When an indoor robot backs into its dock, two sprung contacts press on two of these parts on its rear wall and charge it with 6 A at 29.4 V. A contact's tip may land up to 10 mm off centre, and the two parts sit 60 mm apart between centres. The wall is plastic, 3 mm thick, with a 5.5 mm hole for each. Behind it come an M5 nut 4.7 mm high, a ring terminal 0.8 mm thick and an M5 lock nut 6.2 mm high. The face is wiped by the contact several times a day and touched by cleaners' cloths. 4,000 a year.

The part is a contact face and a terminal in one, so I turn head and stud from a single bar, without a joint in the current's path. C360 brass conducts well and cuts freely.

The head is 28 mm across and 3 mm thick. With its 1 mm edge chamfer, the flat face reaches 13 mm from the centre, which covers the 10 mm of docking error, and 32 mm remains between the two heads.

The M5 stud is 16 mm long. Wall, nut, terminal and lock nut take 3 + 4.7 + 0.8 + 6.2 = 14.7 mm, so the lock nut's ring is fully on the thread. 6 A through the thread's core of about 13 mm² is under 0.5 A/mm². Eight micrometres of nickel keep the face from tarnishing and wearing.

The model, in FreeCAD:

```python
"""Charging pad."""

import FreeCAD as App
import Part
from FreeCAD import Vector

PAD_D = 28
PAD_T = 3
PAD_STUD = 16


def turned(profile):
    """A body of revolution about z from (radius, z) points."""
    points = [Vector(r, 0, z) for r, z in profile]
    face = Part.Face(Part.makePolygon(points + points[:1]))
    return face.revolve(Vector(0, 0, 0), Vector(0, 0, 1), 360)


def pad_profile():
    return [(0, PAD_T), (PAD_D / 2 - 1, PAD_T), (PAD_D / 2, PAD_T - 1), (PAD_D / 2, 0), (2.5, 0), (2.5, 0.6 - PAD_STUD), (1.9, -PAD_STUD), (0, -PAD_STUD)]


pad = turned(pad_profile())

result = pad
Part.show(result)
```
